The negative side of a battery's control box needs a conductor from the current shunt to the breaker. Positions: x from the box's centre, y from the panel's rear face, z from the underside. The free end of the shunt, 20 wide, has its underside at z = 91 and an M8 bolt hole at x = -21, y = 345. Nothing stands below to screw into, and the bolt comes from above. The breaker terminal is an M8 thread in a face that looks rearward at x = -72, y = 88, z = 36.

An earthed steel upright carries the breaker; its rear face is at y = 73. The positive bar hangs beside your path, between x = -82 and -62, down to z = 61. Keep 8 mm or more from both. Load: 180 A continuous, 2.5 A/mm² at most between joints. One per box, 2,000 boxes a year.

The shunt's end hangs free, so the bar has to bring its own thread. It lies under the shunt at z = 87 to 91 and has a 10.5 mm hole for an M8 clinch nut, pressed in from below. The bar runs 12 mm past that hole's centre.

From there it goes straight forward at x = -21, then folds down behind the breaker at y = 88, 15 mm clear of the earthed upright. At the foot a side arm reaches across to the terminal at x = -72. The arm's top edge is at z = 46, so it passes 15 mm below the positive bar. Arm and run are one flat blank, which leaves only one fold.

Copper of 20 × 4 mm gives 2.25 A/mm² at 180 A. I laser-cut and fold it, since 2,000 a year won't repay a die, and tin it for the joints.

The part in build123d (millimetres):

```python
"""Minus breaker bar. From the shunt to the breaker's lower pole."""

import math
from build123d import *

SIDES = (-1, 1)
CLEAR = {3: 3.4, 4: 4.5, 5: 5.5, 6: 6.6, 8: 9}  # clearance holes, ISO 273 medium
TRAY_T = 2
PLATE_T = 2
NUT_SHANK = 10.5
STRING_AT = {"plus": (-183, 83), "minus": (-115, 83)}
BREAKER_AT = (-2, 53.5)
BREAKER_POSTS = 88
BREAKER_POLES = (140, 35)
DECK_T = 3
DECK_LIFT = 6
DECK_Z = TRAY_T + DECK_LIFT + DECK_T
BUS_W, BUS_T = 20, 4
CONTACTOR = (64, 44, 80)
CONTACTOR_POLES = 34
CONTACTOR_Y = 345
CONTACT_Z = DECK_Z + CONTACTOR[2]
SHUNT_PITCH = 60
SHUNT_X = STRING_AT["minus"][0] + CONTACTOR_POLES + SHUNT_PITCH / 2
BREAKER_X = [BREAKER_AT[0] + s * BREAKER_POLES[0] / 2 for s in SIDES]
BREAKER_Z = {"plus": BREAKER_AT[1] + BREAKER_POLES[1] / 2, "minus": BREAKER_AT[1] - BREAKER_POLES[1] / 2}


def strip(middle, t, r=None):
    """Section of sheet t thick along a middle line, with the inside radius r (or t) at each bend."""
    r = r or t
    points = [Vector(*p) for p in middle]
    ways = [(b - a).normalized() for a, b in zip(points, points[1:])]
    lefts = [Vector(-w.Y, w.X) * (t / 2) for w in ways]
    with BuildSketch() as section:
        with BuildLine():
            for side in SIDES:
                at = points[0] + lefts[0] * side
                for k, corner in enumerate(points[1:-1]):
                    reach = (r + t / 2) * math.tan(math.radians(ways[k].get_angle(ways[k + 1])) / 2)
                    start = corner - ways[k] * reach + lefts[k] * side
                    Line(at, start)
                    at = corner + ways[k + 1] * reach + lefts[k + 1] * side
                    TangentArc(start, at, tangent=ways[k])
                Line(at, points[-1] + lefts[-1] * side)
            for k in (0, -1):
                Line(points[k] - lefts[k], points[k] + lefts[k])
        make_face()
    return section.sketch


def along_x(section, x0, x1):
    """Extrudes a section in (y, z) from x0 to x1."""
    extrude(Plane.YZ.offset(min(x0, x1)) * section, abs(x1 - x0), dir=(1, 0, 0))


def span(middle, size):
    return middle - size / 2, middle + size / 2


def block(xs, ys, zs, mode=Mode.ADD):
    """A box between pairs of coordinates."""
    with Locations(tuple(sum(pair) / 2 for pair in (xs, ys, zs))):
        Box(*(abs(b - a) for a, b in (xs, ys, zs)), mode=mode)


def facing(x, z, y=-PLATE_T):
    """A place on a front face: its z points to the viewer, its y up."""
    return Location((x, y, z), (90, 0, 0))


def pierce(places, d, depth):
    """Round holes that reach depth to both sides of each place."""
    with Locations(*places):
        Cylinder(d / 2, 2 * depth, mode=Mode.SUBTRACT)


x, y, z, low = SHUNT_X + SHUNT_PITCH / 2, BREAKER_POSTS + BUS_T / 2, CONTACT_Z - BUS_T / 2, BREAKER_Z["minus"]
with BuildPart() as bar:
    along_x(strip([(CONTACTOR_Y + BUS_W / 2 + 2, z), (y, z), (y, low - BUS_W / 2)], BUS_T), *span(x, BUS_W))
    block((BREAKER_X[0] - BUS_W / 2, x), span(y, BUS_T), span(low, BUS_W))
    pierce([(x, CONTACTOR_Y, z)], NUT_SHANK, BUS_T)
    pierce([facing(BREAKER_X[0], low, y)], CLEAR[8], BUS_T)

result = bar.part
```
